At each end of a battery module, four lithium cells in parallel have to be joined to one another and to the module's main lead. The cells stand in a square of 20 mm pitch, and their steel ends lie 0.6 mm behind a plastic lip with an 11 mm opening over each. The lead, 4 mm across, arrives from above and is joined beyond the module's edge, 23 mm above the square's centre. A cover leaves 1.4 mm of height, and the next group's conductor begins 22 mm to one side of the centre. Up to 33 A flows for two minutes. Each vehicle has four such places, so 400 are needed a year.

The conductor has to be welded to steel cell ends, so I use 0.3 mm steel DC01, nickel-plated and stamped. Resistance spot welding works well on it, because it resists the current more than copper does.

The plate is 36 mm square, which reaches all four cells and leaves 4 mm to the next group. Since the cells lie behind lips, a dimple 0.6 mm deep reaches through each opening. Its 7.5 mm floor lies flat on the cell, and its sloping side clears the 11 mm hole. A slit 6.5 mm long and 1 mm wide crosses each floor. With one electrode on either side, it forces the welding current down through the cell instead of across the strip.

A 12 mm tab stands 14 mm above the plate, 9 mm past the module's edge, for the lead. Its section is 3.6 mm², so 33 A makes about 9 A/mm². Over the tab's 14 mm of steel that is only about 0.5 W, but the temperature after two minutes is to be tested. Corners are rounded to spare the insulation.

The model, in CadQuery:

```python
"""End strip."""

import cadquery as cq

CELL_PITCH = 20
CELL_ROWS = 2
STRIP_THICK, STRIP_GAP, STRIP_TAB = 0.3, 4, (12, 14)
HOLDER_LIP = (0.6, 11)
DIMPLE_D, STRIP_SLIT, STRIP_CORNERS = 7.5, (6.5, 1), (4, 2)  # floor of the dimples that reach through the lips, and its slit; corner radii of strip and tab


def strip(columns, tab=False):
    """Joins the cells of two or four columns."""
    body = (
        cq.Workplane("XY")
        .box(
            columns * CELL_PITCH - STRIP_GAP,
            CELL_ROWS * CELL_PITCH - STRIP_GAP,
            STRIP_THICK,
            centered=(True, True, False),
        )
        .edges("|Z")
        .fillet(STRIP_CORNERS[0])
    )
    if tab:
        body = body.union(
            cq.Workplane("XY", origin=(0, CELL_PITCH - STRIP_GAP / 2, 0))
            .box(STRIP_TAB[0], 2 * STRIP_TAB[1], STRIP_THICK, centered=(True, True, False))
            .edges("|Z")
            .fillet(STRIP_CORNERS[1])
        )
    return body


def over_cells(columns):
    return cq.Workplane("XY").rarray(CELL_PITCH, CELL_PITCH, columns, CELL_ROWS)


def dimple(z):
    """The cone that sinks a dimple from this level."""
    return cq.Solid.makeCone(
        DIMPLE_D / 2, DIMPLE_D / 2 + HOLDER_LIP[0], HOLDER_LIP[0], cq.Vector(0, 0, z - HOLDER_LIP[0])
    )


columns = 2
tab = True

sheet = (
    strip(columns, tab)
    .union(over_cells(columns).eachpoint(lambda loc: dimple(0).moved(loc)))
    .cut(over_cells(columns).eachpoint(lambda loc: dimple(STRIP_THICK).moved(loc)))
    .cut(over_cells(columns).slot2D(*STRIP_SLIT).extrude(2 * HOLDER_LIP[0], both=True))
)

result = sheet
```
